A cable gland is screwed into the side of a motor's stainless tube, but the wall is too thin to hold a thread. We need the part inside that the gland screws into, 1,000 a year.

Datum: the centre of the gland's flat seat, outside the tube and 53.5 from the motor's axis. There the tube has a 25.2 hole. Its bore has a radius of 50, so the wall is 3.5 thick. The gland's stainless M25 x 1.5 thread reaches 10 below the seat.

Inside, keep at least 40 from the motor's axis, because leads pass there. Toward the rear, a screwed-in cover begins 16 from the hole's centre line. From 14 on, the relief for its thread widens the bore to a radius of 51.2.

No spanner reaches in while the gland is tightened, so the part must not turn with it. It carries the gland's clamping force. The space is dry and reaches about 115 °C.

The tube itself can stop this nut from turning. I mill its back to a radius of 50, the same as the bore. Pulled up against the wall, the curved back can't rotate, and the clamping force spreads over nearly the whole face instead of two lines.

The gland reaches 10 below the seat and the wall takes 3.5, so 6.5 remains. That is the nut's height at the middle. The curve brings it down to about 4 at the sides. It ends level with the gland's thread, 43.5 from the motor's axis, and leaves the leads their room.

The outside is 31 across, so its edge stops 0.5 short of the cover. The last 1.5 lies under the thread relief and doesn't bear, but that is only about 5% of the face. That leaves a ring 3 wide round the thread.

I choose brass C360 because a stainless nut could gall on the stainless gland. The nut is bored, threaded and parted off from bar, and then only its back needs milling.

CAD program (build123d, mm):

```python
"""Saddle nut. The gland's locknut. Its back is curved about x to the tube's bore, so it can't turn, and the wall is clamped between it and the gland.

z = 0 is the nut's inner end, 10 below the gland's seat; z rises toward the seat, and x runs along the motor."""

from build123d import *

LEAD = 0.5
STATOR_D = 100
GLAND_THREAD = 25
SADDLE_NUT_D, SADDLE_NUT_H = 31, 6.5


def rounded(corners, plane=Plane.XZ):
    """The sketch inside an outline."""
    with BuildSketch() as sketch:
        Polygon(*[c[:2] for c in corners], align=None)
        for x, y, radius in (c for c in corners if len(c) == 3):
            fillet(sketch.vertices().sort_by_distance((x, y, 0))[0], radius)
    return plane * sketch.sketch


SADDLE_NUT = [(SADDLE_NUT_D / 2 - LEAD, 0), (SADDLE_NUT_D / 2, LEAD), (SADDLE_NUT_D / 2, SADDLE_NUT_H)]
SADDLE_NUT_BORE = [(GLAND_THREAD / 2, SADDLE_NUT_H), (GLAND_THREAD / 2, 0.3), (GLAND_THREAD / 2 + 0.3, 0)]

with BuildPart() as nut:
    revolve(rounded(SADDLE_NUT + SADDLE_NUT_BORE), Axis.Z)
    with Locations((0, 0, SADDLE_NUT_H - STATOR_D / 2)):
        Cylinder(STATOR_D / 2, 2 * SADDLE_NUT_D, rotation=(0, 90, 0), mode=Mode.INTERSECT)

result = nut.part
```
